The fixed part of a small drone motor, carrying its winding and bearings. Heights are in mm from the face that sits on the arm.

- Arm: four M2 screws on a 9 circle come up from below and reach 2.5 above the face.
- Wound stator: bore 6.5, from 5 to 10 high. Its coils hang down to 3.5. Its three wires, 4.3 wide side by side, start just above the arm, at least 5.5 from the axis, and leave midway between two screws.
- Two ball bearings, 2 × 5 × 2.5. The lower is flush with the face, the upper ends at 11.3. Only their outer rings may touch this part.
- The rotating bell surrounds it from 3.2 upward, 15.4 clear between its magnets.
- The propeller pulls up with about 3.2 N at 40,000 rpm, so the bearings must be in line.
- Heat from the winding leaves through here.
- 2,000 a year.

Bearings in line at 40,000 rpm call for a lathe: tube and seats are turned, then lugs and screw holes milled. 6061-T6 cuts well, carries heat to the arm and is light; it is anodised.

A bearing goes in from each end, against a shoulder. The seats are 4.99 mm, a light press for the 5 mm rings. The bore between them is 4.2 mm, which leaves a 0.4 mm shoulder that touches the outer ring only. The bearings' centres end up 8.8 mm apart.

The tube is 6.47 mm outside, leaving 0.015 mm a side for adhesive in the stator's bore and a 0.74 mm wall at the upper seat. A step to 7.6 mm sets the stator's height.

Four lugs, 4 mm wide, reach to the screws. At 2.6 mm thick they take the screws' full 2.5 mm and stay 0.9 mm below the coils. The gap between two lugs is 2.4 mm, too narrow for the three wires, but on that side the lugs end 5.2 mm from the axis and the wires start 0.3 mm beyond.

The model, in CadQuery:

```python
"""Motor base. Four lugs and the tube that takes a bearing from each end."""

import math
import cadquery as cq

M2 = 2
MOTOR_PCD = 9
LUG_R, LUG_W, LUG_T, BASE_HUB_D = 6.5, 4, 2.6, 7.6
TUBE_D, TUBE_TOP, TUBE_BORE = 6.47, 11.3, 4.2
BEARING_W = 2.5
SEAT_D = 4.99  # a light press for the outer rings
STATOR_Z = 5

star = cq.Workplane("XY").circle(BASE_HUB_D / 2 + 0.2).extrude(LUG_T)
for angle in (0, 90):
    star = star.union(cq.Workplane("XY").slot2D(2 * LUG_R, LUG_W, angle).extrude(LUG_T))
star = (
    star.edges("|Z")
    .filter(lambda e: abs(math.hypot(e.Center().x, e.Center().y) - BASE_HUB_D / 2 - 0.2) < 0.01)
    .fillet(1.05)
    .rotate((0, 0, 0), (0, 0, 1), 45)
)

tube = (
    cq.Workplane("XZ")
    .polyline([(0, LUG_T), (BASE_HUB_D / 2, LUG_T), (BASE_HUB_D / 2, STATOR_Z), (TUBE_D / 2, STATOR_Z), (TUBE_D / 2, TUBE_TOP - 0.2), (TUBE_D / 2 - 0.2, TUBE_TOP), (0, TUBE_TOP)])
    .close()
    .revolve(360, (0, 0), (0, 1))
)

base = star.union(tube)
base = base.cut(cq.Workplane("XY").circle(TUBE_BORE / 2).extrude(TUBE_TOP))
for end in (
    cq.Plane(origin=(0, 0, TUBE_TOP), xDir=(1, 0, 0), normal=(0, 0, 1)),
    cq.Plane(origin=(0, 0, 0), xDir=(1, 0, 0), normal=(0, 0, -1)),
):
    base = base.copyWorkplane(cq.Workplane(end)).cskHole(SEAT_D, SEAT_D + 0.3, 90, BEARING_W)

motor_holes = (
    cq.Workplane("XY")
    .polarArray(MOTOR_PCD / 2, 45, 360, 4)
    .circle(M2 / 2)
    .extrude(LUG_T)
)

result = base.cut(motor_holes)
```
